An indexer has two hand levers, one that draws its index plunger and one that tightens its brake, and both use this rod between a hub and a ball knob, so 300 are needed a year. Measured from the hub's flat seat, which has an M12 thread that the rod may enter by at most 20 mm and which in one hub lies in a 17 mm round recess, the centre of the 25 mm ball must stand 76 mm out; the ball has a flat 10 mm from its centre and an M8 thread 15 mm deep. The brake is the harder duty, with 200 N across the rod at the ball, and coolant and wet hands reach both.

I make one rod for both places and size it for the brake. It is turned from bright 42CrMo4 bar, threaded at each end, toughened to 38 HRC and blackened.

The weak point is the 9.4 mm relief behind the M12 thread. There the 200 N acts at up to 79 mm, and 200 x 79 / 81.5 mm3 gives 194 MPa. Toughened steel carries that with plenty left for a knock from a workpiece. At the ball the lever arm is only 10 mm, so the 6.2 mm relief of the M8 thread sees about 85 MPa.

The body is 16 mm thick. That leaves a shoulder 2 mm wide around the M12 thread to tighten against the hub, and still enters the 17 mm recess. It is 66 mm long, which with the ball's 10 mm makes the 76 mm asked. The studs are 18 and 12 mm long, so neither reaches the bottom of its thread before the shoulder seats.

The part in OpenSCAD (millimetres):

```openscad
// Lever.

$fn = 96;

RELIEF = [[8, 6.2], [12, 9.4]];  // behind turned threads
RELIEF_W = 3;
LEVER_D = 16;
LEVER_L = 66;
LEVER_STUD = 18;
KNOB_STUD = 12;
CHAMFER = 1;

// The half section, (r, z), turned about the z axis.
rotate_extrude()
    polygon([
        [0, -LEVER_STUD],
        [12 / 2 - CHAMFER, -LEVER_STUD],
        [12 / 2, -LEVER_STUD + CHAMFER],
        [12 / 2, -RELIEF_W],
        [lookup(12, RELIEF) / 2, -RELIEF_W],
        [lookup(12, RELIEF) / 2, 0],
        [LEVER_D / 2, 0],
        [LEVER_D / 2, LEVER_L],
        [lookup(8, RELIEF) / 2, LEVER_L],
        [lookup(8, RELIEF) / 2, LEVER_L + RELIEF_W],
        [8 / 2, LEVER_L + RELIEF_W],
        [8 / 2, LEVER_L + KNOB_STUD - CHAMFER],
        [8 / 2 - CHAMFER, LEVER_L + KNOB_STUD],
        [0, LEVER_L + KNOB_STUD],
    ]);
```
